Central body of a model-aircraft servo, between two covers; 5,000 a year. Origin at the middle of the servo's base, X along it, Z up, mm.
- Covers meet it at z 5.6 and 21.2. Four M1.4 screws each at (±16.35, ±6.05) enter 2.2 from below, 3.8 from above. The upper cover is 33.8 x 13.4 inside, corners cut 4.6.
- Motor: 17 across, axis x −8.2, front face z 18.4, nose 5 x 0.8, M1.6 screws at y ±4.25.
- Bush 3.5 x 1.65 at x −0.85, top z 20.4, under a 12.54 wheel.
- Bridge 5.76 x 13.26 at x −7.7, standing on z 20.3.
- Output bearing 5 x 9 x 2.5 at x 7.95, underside z 22.2, 179 N sideways.
- Sensor below it: face z 17.6, pilot 5 x 1, 3 mm post upward, M1.6 screws at radius 6.2, −30° and 150°.
- Board 14.2 x 13.2 at x 7.75, top z 5.
- Flat lead leaves at +X, z 7.1, through a rubber grommet with a neck 5.2 x 3.3, 1.2 long.
- Aircraft opening 36 x 15.5, locally 17.5.

One piece has to hold the motor, pin, bearing and sensor on true centres, so I mill it from 6061-T6 and cut the deck with every gear centre in one set-up. Black anodising finishes it.

The motor is wider than the 15 mm body. Its 17.1 mm bore therefore breaks through both sides as windows 10.2 mm wide. The deck above them ties the two ends together and is 1.9 mm thick at the motor.

The output bearing slides on a 4.99 mm post. A 3.2 mm bore lets the sensor's post through and leaves 0.9 mm of wall, 0.7 beside the wheel. At the foot, 179 N on a 2.25 mm lever gives about 30 MPa.

Two raised ends of the deck centre the upper cover with 0.04 mm a side. One is taller, so the cover is guided early. Underneath, two lips with staggered pegs locate the board, which then fits only one way round. A 5 x 3 mm notch at the lower edge lets the lead drop in sideways.

The model, in build123d:

```python
"""Middle case."""

from functools import cache
from math import cos, radians, sin, tan
from typing import NamedTuple
from build123d import *

LENGTH, WIDTH, CORNER_R = 35.5, 15, 1.2
LOW_SEAM, HIGH_SEAM = 5.6, 21.2
CHAMFER = 0.3  # top of the tall pilot
SCREW_X, SCREW_Y = 16.35, 6.05
WINDOW_WIDTH = 10.2
GROOVES, GROOVE_FOOT, GROOVE_PITCH, GROOVE_WIDTH, GROOVE_DEPTH = 5, 8.85, 1.95, 1.1, 0.3
GROOVE_SPAN, GROOVE_RUN_OUT_R = 15.8, 3  # the grooves run out on this radius, with its centres so far apart about each window


class Gear(NamedTuple):
    module: float
    teeth: int
    shift: float
    tip_d: float

    @property
    def pitch_r(self):
        return self.module * self.teeth / 2

    @property
    def root_r(self):
        return self.pitch_r - self.module * (1.25 - self.shift)


MOTOR_PINION, FIRST_WHEEL = Gear(0.3, 8, 0.6, 3.26), Gear(0.3, 41, -0.6, 12.54)  # 0.3 is the finest hob
THIRD_PINION, OUTPUT_WHEEL = Gear(0.4, 12, 0.5, 6), Gear(0.4, 32, -0.5, 13.1)  # the last of four stages
MOTOR_X = -8.2
CENTRE_X = MOTOR_X + MOTOR_PINION.pitch_r + FIRST_WHEEL.pitch_r
OUTPUT_X = CENTRE_X + THIRD_PINION.pitch_r + OUTPUT_WHEEL.pitch_r
FIT = 0.02
LEAD_IN = 0.2
DECK_PLAY = 0.04  # a side of the deck's two pilots: more than they and the top cover's gear room stray together
BUSH_D = 3.5
CENTRE_BUSH_LENGTH = 1.65
BUSH_PROUD = 0.1
MOTOR_Z = 18.4  # seat of the motor's face, and the top of the windows
DECK_TOP = 20.3
PILOT_TOP = 21.9
BOARD_ROOM_TOP = 17.6
ROOM_LENGTH, ROOM_WIDTH, ROOM_CORNER, ROOM_R = 33.8, 13.4, 4.6, 3  # eight-sided gear room
GUIDE_X, GUIDE_TOP = -13.2, 23.3  # the tall pilot, which guides the top cover before the gear shafts enter its bushes
FIRST_ROOM_D = 13  # its cutter also takes a shallow flute from the bearing post
MOTOR_BORE, MOTOR_WALL = 17.1, 0.8
BOARD_ROOM_WIDTH, END_WALL, SCREW_POST_R, POCKET_R = 11.8, 1.2, 1.6, 1.6
LIP_FROM = 2.4
LIP_TO = 13.2
PEGS = [(11, -6.9), (12, 6.9)]
PEG_D = 2
PEG_Z = 4.3
NOTCH_WIDTH, NOTCH_HEIGHT = 5, 3  # for the grommet
POST_LEDGE_D, POST_TOP, POST_BORE = 5.8, 24.5, 3.2  # post of the lower bearing
BRIDGE_X, BRIDGE_WIDTH, BRIDGE_LENGTH, BRIDGE_R = -7.7, 5.8, 13.3, 2
HUB_Z = 22.2
LOWER_BORE = 5
POST_D = LOWER_BORE - 0.01
MOTOR_NOSE_D = 5
MOTOR_SCREW_Y = 4.25
POT_PILOT_D = 5
POT_PILOT = 1
POT_SCREW_R = 6.2
POT_ANGLE = -30
CASE_SCREW_D = 1.4
CASE_SCREW_PITCH = 0.3
CASE_THREAD_DEPTH, CASE_HOLE_DEPTH = 4.3, 4.9
SMALL_SCREW_D = 1.6
SMALL_SCREW_HOLE = 1.8
DRILL_POINT = 140
BOARD_Z = 4.2
BOARD_WIDTH = 13.2
BOARD_THICK = 0.8
BOARD_PLAY = 0.1
CENTRE_SEAT = CENTRE_BUSH_LENGTH - BUSH_PROUD
BOARD_TOP = BOARD_Z + BOARD_THICK
GROOVE_LEVELS = [GROOVE_FOOT + k * GROOVE_PITCH for k in range(GROOVES)]
CORNERS = [(sx * SCREW_X, sy * SCREW_Y) for sx, sy in ((-1, -1), (1, -1), (1, 1), (-1, 1))]
MOTOR_SCREWS = [(MOTOR_X, y) for y in (-MOTOR_SCREW_Y, MOTOR_SCREW_Y)]
POT_EARS = [(r * cos(radians(POT_ANGLE)), r * sin(radians(POT_ANGLE))) for r in (-POT_SCREW_R, POT_SCREW_R)]
POT_SCREWS = [(OUTPUT_X + x, y) for x, y in POT_EARS]
ON_BASE = (Align.CENTER, Align.CENTER, Align.MIN)
HANGING = (Align.CENTER, Align.CENTER, Align.MAX)


def level(z):
    return Plane.XY.offset(z)


def rims(part, z, radius):
    """The circular edges of that radius at that height."""
    return [e for e in part.edges().filter_by(GeomType.CIRCLE) if abs(e.radius - radius) < 1e-4 and abs(e.arc_center.Z - z) < 1e-4]


def drilled(d, core_d, depth):
    """A blind hole from z = 0 downward, which ends in the point of its core drill."""
    with BuildPart() as hole:
        with BuildSketch(Plane.XZ):
            point = core_d / 2 / tan(radians(DRILL_POINT / 2))
            Polygon((0, 0), (0, -depth[1] - point), (core_d / 2, -depth[1]), (core_d / 2, -depth[0]), (d / 2, -depth[0]), (d / 2, 0), align=None)
        revolve(axis=Axis.Z)
    return hole.part


def body_outline(inset=0):
    with BuildSketch() as outline:
        RectangleRounded(LENGTH - 2 * inset, WIDTH - 2 * inset, CORNER_R - inset)
    return outline.sketch


def gear_room(inset=0):
    with BuildSketch() as outline:
        Rectangle(ROOM_LENGTH, ROOM_WIDTH)
        chamfer(outline.vertices(), ROOM_CORNER)
        fillet(outline.vertices(), ROOM_R)
        if inset:
            offset(amount=-inset)
    return outline.sketch


def pilot(start, end):
    """One of the two raised ends of the deck, which centre the top cover."""
    room = gear_room(DECK_PLAY)
    with BuildSketch() as outline:
        add(room)
        with Locations(((start + end) / 2, 0)):
            Rectangle(end - start, WIDTH, mode=Mode.INTERSECT)
    return outline.sketch


def bridge_outline(inset=0):
    with BuildSketch() as outline:
        with Locations((BRIDGE_X, 0)):
            RectangleRounded(BRIDGE_WIDTH - 2 * inset, BRIDGE_LENGTH - 2 * inset, BRIDGE_R - inset)
    return outline.sketch


def first_wheel_room():
    with BuildSketch() as outline:
        with Locations((CENTRE_X, 0)):
            Circle(FIRST_ROOM_D / 2)
    return outline.sketch


def motor_room():
    """The motor's bore, squared where it breaks through both sides."""
    with BuildSketch() as outline:
        with Locations((MOTOR_X, 0)):
            Circle(MOTOR_BORE / 2)
            Rectangle(WINDOW_WIDTH, 2 * WIDTH)
    return outline.sketch


def board_room():
    end, side = LENGTH / 2 - END_WALL, BOARD_ROOM_WIDTH / 2
    with BuildSketch() as outline:
        with Locations((MOTOR_X, 0)):
            Rectangle(end - MOTOR_X, BOARD_ROOM_WIDTH, align=(Align.MIN, Align.CENTER))
            Circle(MOTOR_BORE / 2 + MOTOR_WALL, mode=Mode.SUBTRACT)
        with Locations(*CORNERS):
            Circle(SCREW_POST_R, mode=Mode.SUBTRACT)
        fillet([v for v in outline.vertices() if v.X > end - 1e-4 or abs(v.Y) > side - 1e-4], POCKET_R)
    return outline.sketch


def lips():
    """Two strips under the middle case: they clock the bottom cover, and the board is bedded on them."""
    with BuildSketch() as outline:
        with Locations(((LIP_FROM + LIP_TO) / 2, 0)):
            Rectangle(LIP_TO - LIP_FROM, BOARD_WIDTH + 2 * BOARD_PLAY - 2 * FIT)
            Rectangle(LENGTH, BOARD_ROOM_WIDTH, mode=Mode.SUBTRACT)
    return outline.sketch


def pegs():
    """A round peg on each lip, which stands in a notch of the board's edge."""
    strips = lips()
    with BuildSketch() as outline:
        with Locations(*PEGS):
            Circle(PEG_D / 2)
        Rectangle(LENGTH, strips.bounding_box().size.Y, mode=Mode.INTERSECT)
    return outline.sketch


def groove_outline():
    """What one groove takes from the wall: a band round each end, which runs out beside the windows."""
    core = body_outline(GROOVE_DEPTH)
    with BuildSketch() as outline:
        Rectangle(LENGTH + 2, WIDTH + 2)
        add(core, mode=Mode.SUBTRACT)
        with Locations((MOTOR_X, 0)):
            Rectangle(GROOVE_SPAN, 2 * WIDTH, mode=Mode.SUBTRACT)
            with GridLocations(GROOVE_SPAN, WIDTH + 2 * (GROOVE_RUN_OUT_R - GROOVE_DEPTH), 2, 2):
                Circle(GROOVE_RUN_OUT_R)
    return outline.sketch


@cache
def make_middle_case():
    outline, strips, studs, groove = body_outline(), lips(), pegs(), groove_outline()
    guide, low_pilot = pilot(-LENGTH / 2, GUIDE_X), pilot(OUTPUT_X, LENGTH / 2)
    wheel, bridge, motor, board = first_wheel_room(), bridge_outline(), motor_room(), board_room()
    tapped = drilled(CASE_SCREW_D, CASE_SCREW_D - CASE_SCREW_PITCH, (CASE_THREAD_DEPTH, CASE_HOLE_DEPTH))
    with BuildPart() as case:
        with BuildSketch(level(LOW_SEAM)):
            add(outline)
        extrude(amount=HIGH_SEAM - LOW_SEAM)
        with BuildSketch(*[level(z) for z in GROOVE_LEVELS]):
            add(groove)
        extrude(amount=GROOVE_WIDTH, mode=Mode.SUBTRACT)
        # deck: pilots, bearing post and the pockets of the first wheel and the bridge
        with BuildSketch(level(HIGH_SEAM)):
            add(low_pilot)
        extrude(amount=PILOT_TOP - HIGH_SEAM)
        with BuildSketch(level(HIGH_SEAM)):
            add(guide)
        extrude(amount=GUIDE_TOP - HIGH_SEAM)
        chamfer(case.edges().group_by(Axis.Z)[-1], CHAMFER)
        with Locations((OUTPUT_X, 0, HIGH_SEAM)):
            Cylinder(POST_LEDGE_D / 2, HUB_Z - HIGH_SEAM, align=ON_BASE)
            Cylinder(POST_D / 2, POST_TOP - HIGH_SEAM, align=ON_BASE)  # MR95 bearing
        chamfer(case.edges().group_by(Axis.Z)[-1], LEAD_IN)
        with BuildSketch(level(DECK_TOP)):
            add([wheel, bridge])
        extrude(amount=POST_TOP - DECK_TOP, mode=Mode.SUBTRACT)
        with Locations((CENTRE_X, 0, DECK_TOP)):
            Cylinder(BUSH_D / 2, CENTRE_SEAT, align=HANGING, mode=Mode.SUBTRACT)
        chamfer(rims(case, DECK_TOP, BUSH_D / 2), LEAD_IN)
        # underside: lips and pegs, motor bore with its windows, board room and the grommet's notch
        with BuildSketch(level(BOARD_TOP)):
            add(strips)
        extrude(amount=LOW_SEAM - BOARD_TOP)
        with BuildSketch(level(PEG_Z)):
            add(studs)
        extrude(amount=BOARD_TOP - PEG_Z)
        chamfer(case.edges().group_by(Axis.Z)[0], LEAD_IN)
        with BuildSketch(level(LOW_SEAM)):
            add(motor)
        extrude(amount=MOTOR_Z - LOW_SEAM, mode=Mode.SUBTRACT)
        with BuildSketch(level(LOW_SEAM)):
            add(board)
        extrude(amount=BOARD_ROOM_TOP - LOW_SEAM, mode=Mode.SUBTRACT)
        with Locations((LENGTH / 2, 0, LOW_SEAM)):
            Box(3 * END_WALL, NOTCH_WIDTH, NOTCH_HEIGHT, align=ON_BASE, mode=Mode.SUBTRACT)
        # holes through the deck
        with Locations((MOTOR_X, 0, DECK_TOP)):
            Hole(MOTOR_NOSE_D / 2)
        with Locations(*[(x, y, DECK_TOP) for x, y in MOTOR_SCREWS]):
            Hole(SMALL_SCREW_HOLE / 2)
        with Locations((OUTPUT_X, 0, BOARD_ROOM_TOP)):
            Hole(POST_BORE / 2)
            Cylinder(POT_PILOT_D / 2, POT_PILOT + LEAD_IN, align=ON_BASE, mode=Mode.SUBTRACT)
        with Locations(*[(x, y, BOARD_ROOM_TOP) for x, y in POT_SCREWS]):
            Hole(SMALL_SCREW_D / 2)
        chamfer(rims(case, MOTOR_Z, MOTOR_NOSE_D / 2) + rims(case, BOARD_ROOM_TOP, POT_PILOT_D / 2), LEAD_IN)
        # M1.4 in each corner, from above and from below
        with Locations(*[Location((x, y, z), (turn, 0, 0)) for x, y in CORNERS for z, turn in ((HIGH_SEAM, 0), (LOW_SEAM, 180))]):
            add(tapped, mode=Mode.SUBTRACT)
    return case.part


result = make_middle_case()
```
